The front of our handlebar display holds window, keys and circuit board, and is glued to the rear shell. Datum is the bar's axis: X along it, Y up the screen, Z to the rider, in mm.

- Rear shell: outline X -18.5/41.5, Y -21.5/26; rim at Z 26; tongue 0.8 wide, 1.05 in from the outline, top at Z 27.3, with 0.4 stops on it; sealant round it.
- Window 45×29×1.5 on 0.5 tape, centred at X 11.5, Y 7.8; view 39×23. LCD's front at Z 29.4.
- Keys: slots 7.5×5 at X -7.5, 11.5 and 30.5, Y -12.8, top Z 34.8. Their 1.5 flange lies on the board's front, Z 25.5, and must seal there, beyond 1.8 from each key. The flange has 4.8 holes at X 2 and 21, Y -12.8, for bosses to reach the board.
- Board: 2 mm thread-forming screws, 4.4 into you, at X -13.1/36.1, Y -5/20.2, and X 2/21, Y -12.8.

A hand may push with 100 N. Outdoors, IP65, 100,000 a year.

Everything faces one way, so this is a straight-pull ABS moulding with no slides. The face is at Z 33, which leaves the keys 1.8 mm proud.

The window's recess is 2 mm deep, so tape and window end flush, with 0.3 mm of play round them. Its 1 mm ledge stays 0.6 mm clear of the LCD, so tolerances in the stack don't press on the glass.

The rim is 2.8 mm thick because it holds a groove 1.1 mm wide and 1.55 mm deep: 0.15 mm a side for the tongue and 0.4 mm of sealant over it.

A 1 mm rib round each key presses the flange from 1.5 to 1.15 mm. The key holes have 0.35 mm of play. Six 4.4 mm bosses with 1.6 mm pilots take the screws; two stand between the keys, where the board is pushed. Short webs tie the bosses to the ribs or end walls.

CAD program (CadQuery, mm):

```python
"""Front shell."""

import math
import cadquery as cq

LEFT, RIGHT, BOTTOM, TOP = -18.5, 41.5, -21.5, 26
MID = (LEFT + RIGHT) / 2
TOP_R, BOTTOM_R = 3.5, 7
SEAM = 26
FACE = 33
WALL = 2
CEILING = FACE - WALL
BROW, FACE_END_INSET, FACE_TOP_INSET, FACE_BOTTOM_INSET = 28, 3.6, 1.4, 2.6
BLEND = 1.2
EDGE = 0.4
SEAM_GAP = 0.15
RIM = SEAM + SEAM_GAP
LIP = 0.9
INNER_LIP = 0.8
TONGUE_H = 1.3
SEALANT_BED = 0.4
RIB, RIB_DRAFT, INNER_BLEND = 1.2, 0.6, 0.6
SCREEN = (MID, 7.8)
VIEW_W, VIEW_H, TAPE_W, TAPE_T, LEDGE_T = 39, 23, 3, 0.5, 1
WINDOW_T, WINDOW_R, WINDOW_PLAY = 1.5, 3.5, 0.3
WINDOW_W, WINDOW_H, LEDGE = VIEW_W + 2 * TAPE_W, VIEW_H + 2 * TAPE_W, FACE - WINDOW_T - TAPE_T
KEY_Y = -12.8
KEY_L = 7.5
KEY_W = 5
KEY_PITCH = 19
KEYS = [(MID + i * KEY_PITCH, KEY_Y) for i in (-1, 0, 1)]
KEY_PLAY = 0.35
MAT_T = 1.5
MAT_SQUEEZE = 0.35
SEAL_IN = 1.9
SEAL_OUT = 2.9
BOARD_TOP = 25.5
KEY_BOSSES = [(MID + side * KEY_PITCH / 2, KEY_Y) for side in (-1, 1)]
BOSSES = [(MID + side * 24.6, y) for side in (-1, 1) for y in (-5, 20.2)] + KEY_BOSSES
BOSS_D = 4.4
PILOT_D = 1.6
PILOT_L = 5


def outline(z, ends, top=None, bottom=None):
    """The case's outline at height z, drawn in at its ends and its long sides."""
    top, bottom = TOP - (top or ends), BOTTOM + (bottom or ends)
    return (
        cq.Sketch()
        .push([(MID, (top + bottom) / 2)])
        .rect(RIGHT - LEFT - 2 * ends, top - bottom)
        .reset()
        .vertices(">Y")
        .fillet(max(TOP_R - ends, 1.5))
        .reset()
        .vertices("<Y")
        .fillet(max(BOTTOM_R - ends, 5))
        .reset()
        .moved(cq.Location(cq.Vector(0, 0, z)))
    )


def rounded_block(z, width, height, radius, depth):
    """A block with rounded corners, centred on the screen."""
    return (
        cq.Workplane("XY", origin=(*SCREEN, z))
        .rect(width, height)
        .extrude(depth)
        .edges("|Z")
        .fillet(radius)
    )


def drafted_slot(z, length, width, height, draft):
    """A slot-shaped block that widens upwards by the draft angle."""
    growth = 2 * height * math.tan(math.radians(draft))
    return (
        cq.Workplane("XY", origin=(0, 0, z))
        .slot2D(length, width)
        .workplane(offset=height)
        .slot2D(length + growth, width + growth)
        .loft(ruled=True)
    )


def drafted_block(z, length, width, height, draft):
    """A rectangular block that widens upwards by the draft angle."""
    growth = 2 * height * math.tan(math.radians(draft))
    return (
        cq.Workplane("XY", origin=(0, 0, z))
        .rect(length, width)
        .workplane(offset=height)
        .rect(length + growth, width + growth)
        .loft(ruled=True)
    )


def make_front_shell():
    ceiling = outline(CEILING, FACE_END_INSET + 0.9, FACE_TOP_INSET + 1.5, FACE_BOTTOM_INSET + 1.2)
    room = (
        cq.Workplane("XY")
        .placeSketch(outline(RIM, WALL + INNER_LIP), outline(BROW - 0.4, WALL + INNER_LIP + 0.05), ceiling)
        .loft(ruled=True)
        .faces(">Z")
        .edges()
        .fillet(INNER_BLEND)
    )
    shell = (
        cq.Workplane("XY")
        .placeSketch(
            outline(RIM, 0),
            outline(BROW, 0.1),
            outline(FACE, FACE_END_INSET, FACE_TOP_INSET, FACE_BOTTOM_INSET),
        )
        .loft(ruled=True)
        .edges()
        .filter(lambda e: abs(e.Center().z - BROW) < 0.01)
        .fillet(BLEND)
        .faces(">Z")
        .edges()
        .fillet(EDGE)
        .cut(room)
    )

    # Groove for the sealant and the rear shell's tongue
    groove_h = TONGUE_H + SEALANT_BED - SEAM_GAP
    groove = (
        cq.Workplane("XY")
        .placeSketch(outline(RIM, LIP))
        .extrude(groove_h)
        .cut(cq.Workplane("XY").placeSketch(outline(RIM, WALL)).extrude(groove_h))
    )
    shell = shell.cut(groove)

    # Ledge for the window
    shell = shell.union(
        rounded_block(LEDGE - LEDGE_T, WINDOW_W + TAPE_W, WINDOW_H + TAPE_W, WINDOW_R + TAPE_W / 2, LEDGE_T + 0.3)
    )

    # A rib round each key squeezes the keymat's flange
    rib_z = BOARD_TOP + MAT_T - MAT_SQUEEZE
    rib_h = CEILING - BOARD_TOP - MAT_T / 2
    rib = drafted_slot(rib_z, KEY_L + 2 * SEAL_OUT, KEY_W + 2 * SEAL_OUT, rib_h, RIB_DRAFT).cut(
        drafted_slot(rib_z, KEY_L + 2 * SEAL_IN, KEY_W + 2 * SEAL_IN, rib_h, -RIB_DRAFT)
    )
    for x, y in KEYS:
        shell = shell.union(rib.translate((x, y, 0)))

    # Bosses for the board; those between the keys are tied to the ribs, the others to the end walls
    key_tie = drafted_block(
        BOARD_TOP + MAT_T + 0.3,
        KEY_PITCH - KEY_L - SEAL_IN - SEAL_OUT,
        2 * RIB,
        CEILING - BOARD_TOP - MAT_T,
        RIB_DRAFT,
    )
    end_tie = drafted_block(RIM, 1.8, 2 * RIB, CEILING - RIM - 0.6, RIB_DRAFT)
    for x, y in BOSSES:
        if (x, y) in KEY_BOSSES:
            shell = shell.union(key_tie.translate((x, y, 0)))
        else:
            tie_x = LEFT + WALL + 1.2 if x < MID else RIGHT - WALL - 1.2
            shell = shell.union(end_tie.translate((tie_x, y, 0)))

    boss = cq.Solid.makeCone(BOSS_D / 2, BOSS_D / 2 + 0.1, CEILING - BOARD_TOP + 0.4)
    pilot = cq.Solid.makeCone(PILOT_D / 2 + 0.03, PILOT_D / 2 - 0.03, PILOT_L)
    for x, y in BOSSES:
        place = cq.Location(cq.Vector(x, y, BOARD_TOP), cq.Vector(0, 0, 1), 180 if x < MID else 0)
        shell = shell.union(cq.Workplane(obj=boss.moved(place))).cut(cq.Workplane(obj=pilot.moved(place)))

    # The window's recess and opening, and the key holes
    recess = rounded_block(
        LEDGE, WINDOW_W + 2 * WINDOW_PLAY, WINDOW_H + 2 * WINDOW_PLAY, WINDOW_R + WINDOW_PLAY, WALL
    )
    opening = rounded_block(LEDGE, VIEW_W, VIEW_H, WINDOW_R - TAPE_W, -WALL)
    key_holes = (
        cq.Workplane("XY", origin=(0, 0, CEILING))
        .pushPoints(KEYS)
        .slot2D(KEY_L + 2 * KEY_PLAY, KEY_W + 2 * KEY_PLAY)
        .extrude(WALL)
    )
    return shell.cut(recess).cut(opening).cut(key_holes)


result = make_front_shell()
```
